A robot's wrist ball, 65 mm in radius, needs a holder for a camera and a lamp. Origin is the ball's centre; z is the tool axis, and "out" is sideways along the axis on which the ball swings.

The ball has two M3 threads at 50 out, 15 to each side, starting at z 36 in recesses 6.5 wide. Its lead hole, 4.5 across, is at 44 out, and the leads are potted in the ball to keep water out.

A fixed cheek starts 64 out and ends at 97.5. It is 46 mm in radius round the swing axis, and the holder must swing past it. A tool 36.5 in radius begins at z 59. Further forward, the tools' round bodies reach 74 in radius, and the camera's centre line must pass them.

The camera is 22 by 12 mm, the lamp 19 across; both are sealed. The lamp should light the tool joint. Divers may knock the holder with 200 N. Fresh water; two a year.

The line of sight puts the camera 78 mm out, which is over the fixed cheek. So the block is an arm that leaves the ball, steps over the cheek and ends 97 out. Its underside is at z 47.5, 1.5 clear of the cheek, and its neck stays 1 mm inside it.

It is milled from 6061-T6, 44 wide. A spherical seat of 65 mm radius fits the ball, but the two M3 screws alone don't hold it. The seat slopes 53° under them, so tightening pushes the block outward almost as hard as they pull. At 500 N each, a quarter of their usual pull, they already bend past yield in the recesses, and a 200 N knock on the front of the tip adds 19.4 N m round the ball. So the whole seat, some 900 mm², is roughened and bonded to the ball with structural epoxy, with the screws finger-tight until it has set and at 0.3 N m after. The ball's designer is asked to have the ball roughened under it too, from z 33 up to 38 out and 22 to each side. The knock then gives 2 to 3 MPa at the bond's edge, and such epoxy bears over 10. The block then no longer comes off when its screws are undone. Roughening, epoxy and the leads' potting have no shape in the model, which shows the bare seat and the screw holes. A 200 N knock at the tip gives about 2 MPa, even where the pockets cut the arm.

The camera pocket is 22 mm across and 23.5 deep, which leaves room behind the camera for its lead. The lamp's face leans 34° toward the tool axis.

Leads rise from the ball into the lamp pocket, and a 4.2 mm hole takes the camera's lead on. Nothing hangs outside. The inlet starts on a spot face, because a drill would wander on the curved seat.

The part in OpenSCAD (millimetres):

```openscad
// Camera block.

$fn = 96;
eps = 0.01;

CLEARANCE = 3.4;  // M3
CAP_HEAD = 5.5;
CELL_NOTCH = 44;
SMALL_X = 64;
BALL_R = 65;
CAMERA_X = 97;
CAMERA_Z = [47.5, 73];
CAMERA_W = 44;
LENS_X = 78;
LAMP_FACE = [[-38, 58], [-60, 73]];
CAMERA_SCREWS = [[-50, -15], [-50, 15]];

LAMP_MIDDLE = (LAMP_FACE[0] + LAMP_FACE[1]) / 2;
LAMP_SLOPE = atan2(LAMP_FACE[1][1] - LAMP_FACE[0][1], LAMP_FACE[0][0] - LAMP_FACE[1][0]);

neck = -SMALL_X + 1;

function unit(v) = v / norm(v);

// The corner p between points a and b, rounded to radius r.
function rounded(a, p, b, r, steps = 24) =
    let (
        u = unit(a - p),
        v = unit(b - p),
        half = acos(u * v) / 2,
        centre = p + unit(u + v) * r / sin(half),
        first = p + u * r / tan(half) - centre,
        start = atan2(first[1], first[0]),
        sweep = sign(u[1] * v[0] - u[0] * v[1]) * (180 - 2 * half)
    )
    [for (i = [0:steps]) let (t = start + sweep * i / steps) centre + r * [cos(t), sin(t)]];

module section() {
    top = [-CAMERA_X, CAMERA_Z[1]];
    bottom = [-CAMERA_X, CAMERA_Z[0]];
    inner = [neck, CAMERA_Z[0]];
    foot = [neck + 6, 33];
    polygon(concat(
        LAMP_FACE,
        rounded(LAMP_FACE[1], top, bottom, 3),
        rounded(top, bottom, inner, 3),
        rounded(bottom, inner, foot, 3.2),
        [foot, [LAMP_FACE[0][0], 33]]
    ));
}

// A hole down from the origin, cleared upwards by above.
module drill(d, depth, above = eps) {
    translate([0, 0, -depth]) cylinder(d = d, h = depth + above);
}

// The origin is the seat of the head.
module counterbore(depth, above) {
    drill(CLEARANCE, depth);
    drill(CAP_HEAD + 1, 0, above);
}

difference() {
    rotate([90, 0, 0]) linear_extrude(CAMERA_W, center = true) section();

    // the seat, roughened and bonded to the ball with structural epoxy
    sphere(BALL_R, $fn = 180);

    translate([-LENS_X, 0, CAMERA_Z[1]]) drill(22, 23.5);

    // the leads' way from the ball, under the lamp and on to the camera
    translate([LAMP_MIDDLE[0], 0, LAMP_MIDDLE[1]]) rotate([0, LAMP_SLOPE, 0]) {
        drill(19, 10);
        translate([-6.5, 0, -10]) drill(4.2, 13);
    }
    translate([-CELL_NOTCH, 0, 51]) rotate([180, 0, 0]) {
        drill(7, 0, 10);  // spot face
        drill(4.5, 6);
    }

    for (p = CAMERA_SCREWS)
        translate([p[0], p[1], 52]) counterbore(20, 25);
}
```
